Five solenoid valves and a hose manifold, 0.44 kg together, need a shelf in a plate washer, with their seats at z 88 so that they line up with the rear ports. Datum: x from the centre line, y back from the front edge, z up from the bench. The valves stand at x -180, -153, -126, -99 and -72, y 257, each with screws at (-7.5, -16) and (7.5, 16) from its middle. The manifold's screws are at x -166 and -139.5, y 218, and its outlet hose hangs down at y 207. A hose tray hangs below from x -112 and -58, y 218. The floor, at z 13.5, has holes at x -187, y 227 and 264. On the right stands a wall with its face at x -46.5 and holes at y 247 and 270, z 98. Pumps begin at y 281, and hoses must pass underneath. Valves are changed from above. 1,500 a year, in a bay that may get wet.

The valves need one level face above a space for hoses, with support at both ends. A single strip of 1.5 mm galvanised sheet does this with three bends: foot, leg, shelf and an upright flange against the wall on the right. Standing it on two legs would put a second leg among the hoses.

The shelf spans 149.5 mm and is 67 mm deep. Its second moment is 18.8 mm⁴, so 4.3 N spread over it bends it about 0.05 mm, and it needs no ribs.

It runs from y 212 to 279. The front edge leaves the manifold's outlet free to hang down, and the rear edge is 2 mm ahead of the pumps, so the shelf doesn't cover them.

Pressed-in M3 nuts under the shelf take the screws of valves and manifold from above, so one valve comes off without reaching below. The tray's screws pass plain holes from above too.

The part in FreeCAD (millimetres):

```python
"""Valve bracket."""

import math

import FreeCAD as App
import Part
from FreeCAD import Vector

BASE_Z = 12
SHEET = 1.5
FLOOR = BASE_Z + SHEET
CLEAR = {3: 3.4, 4: 4.5}
CLINCH_HOLE = {3: 4.2, 4: 5.4}
FOOT_W, FOOT_NUT = 19, 10.5  # a bracket's foot, and where its nuts sit, from the far face of the upright
SPLASH_X = -46.5
SHELF_X, SHELF_Y, SHELF_Z, SHELF_NUTS = -196, (212, 279), 88, (227, 264)
SHELF_SCREWS, SHELF_SCREW_Z = (247, 270), 98
TRAY_SCREWS = ((-112, 218), (-58, 218))
VALVE_X = (-180, -153, -126, -99, -72)
VALVE_Y = 257
VALVE_HOLES = (7.5, 16)
COMB_SCREWS = ((-166, 218), (-139.5, 218))


def rod(at, way, d, length):
    """A cylinder from a point along a direction."""
    return Part.makeCylinder(d / 2, length, Vector(*at), way)


UP = Vector(0, 0, 1)
LEFT = Vector(-1, 0, 0)
BACK = Vector(0, 1, 0)


def strip(path, t, y):
    """Section of a sheet folded square: path runs along one face, the metal lies to its left, and the bends have a radius of t."""
    points = [Vector(x, y, z) for x, z in path]
    lefts = [Vector(a.z - b.z, 0, b.x - a.x).normalize() * t for a, b in zip(points, points[1:])]
    others = [p + n for p, n in zip(points, [lefts[0], *(a + b for a, b in zip(lefts, lefts[1:])), lefts[-1]])]
    corners = [(points[0], 0)]
    other_corners = [(others[0], 0)]
    for k in range(1, len(points) - 1):
        turns_left = lefts[k - 1].cross(lefts[k]).y < 0
        corners.append((points[k], 2 * t if turns_left else t))
        other_corners.append((others[k], t if turns_left else 2 * t))
    corners.append((points[-1], 0))
    other_corners.append((others[-1], 0))

    outline = corners + other_corners[::-1]
    edges = []
    for k, (p, r) in enumerate(outline):
        before = outline[k - 1][0]
        after, r_after = outline[(k + 1) % len(outline)]
        u = (before - p).normalize() * r
        v = (after - p).normalize() * r
        if r:
            middle = p + (u + v) * (1 - math.sqrt(0.5))
            edges.append(Part.Arc(p + u, middle, p + v).toShape())
        edges.append(Part.LineSegment(p + v, after + (p - after).normalize() * r_after).toShape())
    return Part.Face(Part.Wire(edges))


def fold_along_y(path, t, y0, y1):
    """A folded sheet whose section is given in x and z."""
    return strip(path, t, y0).extrude(BACK * (y1 - y0))


SHELF_FEET = [(SHELF_X - SHEET + FOOT_NUT, y) for y in SHELF_NUTS]
VALVE_FEET = [(x + s * VALVE_HOLES[0], VALVE_Y + s * VALVE_HOLES[1]) for x in VALVE_X for s in (-1, 1)]

under, foot = SHELF_Z - SHEET, FLOOR + SHEET
part = fold_along_y([(SHELF_X - SHEET + FOOT_W, foot), (SHELF_X, foot), (SHELF_X, under), (SPLASH_X, under), (SPLASH_X, SHELF_SCREW_Z + 7)], SHEET, *SHELF_Y)

holes = []
for x, y in (*VALVE_FEET, *COMB_SCREWS):
    holes.append(rod((x, y, under), UP, CLINCH_HOLE[3], SHEET))
for x, y in TRAY_SCREWS:
    holes.append(rod((x, y, under), UP, CLEAR[3], SHEET))
for y in SHELF_SCREWS:
    holes.append(rod((SPLASH_X, y, SHELF_SCREW_Z), LEFT, CLINCH_HOLE[3], SHEET))
for x, y in SHELF_FEET:
    holes.append(rod((x, y, FLOOR), UP, CLINCH_HOLE[4], SHEET))

result = part.cut(holes)
Part.show(result)
```
